- The back of the driver's seat in a model excavator's cab, seen through the doors and the windscreen.
- Datum: top of the seat cushion, on the cab's centreline.
- It stands on the cushion, which is 52 mm wide at the rear, less corners of 4 mm radius, and against the cab's flat, upright rear wall.
- The rear wall has a window 75 mm wide, whose sill is 47.5 mm above the datum. Most of the window should stay open.
- The cab is 94 mm wide inside, and its roof is 118 mm above the cushion.
- No load beyond a finger's touch.
- One per kit, 500 a year.

This part only has to look like a seat, so a flat piece of 3 mm MDF, cut by laser and glued to the wall, is enough.

The foot is 48 mm wide, which leaves 2 mm of cushion showing on each side at its front face. At the wall it overhangs the cushion's rounded corners by just under 2 mm, which does no harm. The sides taper to 40 mm at the shoulders, 51.5 mm up, and the top rises in a shallow arc to 57.5 mm. The shoulder corners have a 5 mm radius. The back covers only the lowest 10 mm of the window, so it shows as a seat from behind and leaves the view open. The straight lower edge sits on the cushion and squares the piece while the glue sets, so it needs no tabs.

The part in CadQuery (millimetres):

```python
"""Backrest, flat on XY. y is the height above the top of the cab's base, so the datum, the cushion's top, is at y = 74.5."""

import cadquery as cq

T = 3                       # MDF sheet, to be set to each batch's thickness
CAB_R = 5
SEAT_Z = 70
BACKREST_Y, BACKREST_SHOULDER, BACKREST_TOP = (24, 20), 126, 132

low, high = BACKREST_Y
foot = SEAT_Z + 1.5 * T
result = (
    cq.Workplane("XY")
    .moveTo(-high, BACKREST_SHOULDER)
    .lineTo(-low, foot)
    .lineTo(low, foot)
    .lineTo(high, BACKREST_SHOULDER)
    .threePointArc((0, BACKREST_TOP), (-high, BACKREST_SHOULDER))
    .close()
    .extrude(T)
    .edges("|Z")
    .edges(">Y")
    .fillet(CAB_R)
)
```
